In each pole of a 630 A vacuum circuit breaker this part passes the current from the moving copper stem to a flexible pack of copper foils, and travels 12 mm with both. Measured up from the pack's top face, the stem's 1:5 cone begins at 1 mm with 17.5 mm diameter and ends at 11 mm in a shoulder; from below, an M12 stud on the drive rod screws into the stem through the pack, and its collar presses pack and part upward over a 29 mm spring washer. The stud is tightened to 20 N m, none of which may reach the thin bellows on the stem, so a tube slid over the rod's 76 mm sheds, inside a cavity of 99 mm, has to hold this part still; it must carry 20 kA for 4 s, and 1,800 are needed a year.

The joint must have low resistance, and it must be tightened without twisting the stem. A cone does the first: the stud pulls with about 20 / (0.2 x 0.012) = 8.3 kN, and the slender 1:5 taper turns that into a much higher pressure on the stem. The contact is π x 18.4 x 9 = 520 mm², or 1.2 A/mm² at 630 A.

The clamp is 10 mm thick, and its bore widens from 17.3 to 19.3 mm. The stem ends 1 mm inside it and its shoulder stays 1 mm above it, so the pull lands on the cone alone.

Two ears, 14 mm wide and 88 mm over their ends, reach 6 mm beyond the rod's sheds on each side. A forked tube grips them there and takes the torque. They still clear the 99 mm cavity.

The outline is laser-cut from ETP copper plate, the cone is bored, the edges are deburred, and all is silvered, because bare copper would oxidise at the contact faces.

The part in FreeCAD (millimetres):

```python
"""Stem clamp. The rod's stud, tightened to 20 N m, draws it on the stem's silvered cone; a conical washer keeps up the force.

Meanwhile a forked tube, slid over the rod's sheds, presses it on the cone and holds it by its ears, so that no torque reaches the bellows.

Heights count from the underside of the feet of the breaker's box; the top face of the foil pack lies at z = 537.8."""

import FreeCAD as App
import Part
from FreeCAD import Vector
from math import hypot

MILLED_R = 3.5  # inside corners of the outline, wide enough to be milled too
STEM_END_D = 17.5
STEM_TAPER = 1 / 5
FOILS = 48
FOIL_T = 0.1
FOIL_Z = 533
STEM_CLAMP_H = 10
STEM_CLAMP_EARS = (88, 14)
PACK_T = FOILS * FOIL_T
STEM_CLAMP_Z = FOIL_Z + PACK_T
STEM_END = STEM_CLAMP_Z + 1
COLLAR_D = 35


def inside_corners(shape):
    """The upright edges where the ears meet the collar."""
    return [e for e in shape.Edges if abs(hypot(e.CenterOfMass.x, e.CenterOfMass.y) - COLLAR_D / 2) < 1e-3]


def stem_cone(z):
    """The radius at z of the cone on which stem and stem clamp meet."""
    return (STEM_END_D + STEM_TAPER * (z - STEM_END)) / 2


def stem_clamp_ears():
    length, width = STEM_CLAMP_EARS
    r = width / 2
    x = length / 2 - r
    z = STEM_CLAMP_Z
    wire = Part.Wire([
        Part.LineSegment(Vector(-x, -r, z), Vector(x, -r, z)).toShape(),
        Part.Arc(Vector(x, -r, z), Vector(x + r, 0, z), Vector(x, r, z)).toShape(),
        Part.LineSegment(Vector(x, r, z), Vector(-x, r, z)).toShape(),
        Part.Arc(Vector(-x, r, z), Vector(-x - r, 0, z), Vector(-x, -r, z)).toShape(),
    ])
    return Part.Face(wire).extrude(Vector(0, 0, STEM_CLAMP_H))


top = STEM_CLAMP_Z + STEM_CLAMP_H
base = Vector(0, 0, STEM_CLAMP_Z)
clamp = Part.makeCylinder(COLLAR_D / 2, STEM_CLAMP_H, base).fuse(stem_clamp_ears()).removeSplitter()
clamp = clamp.makeFillet(MILLED_R, inside_corners(clamp))
clamp = clamp.cut(Part.makeCone(stem_cone(STEM_CLAMP_Z), stem_cone(top), STEM_CLAMP_H, base))

result = clamp
Part.show(result)
```
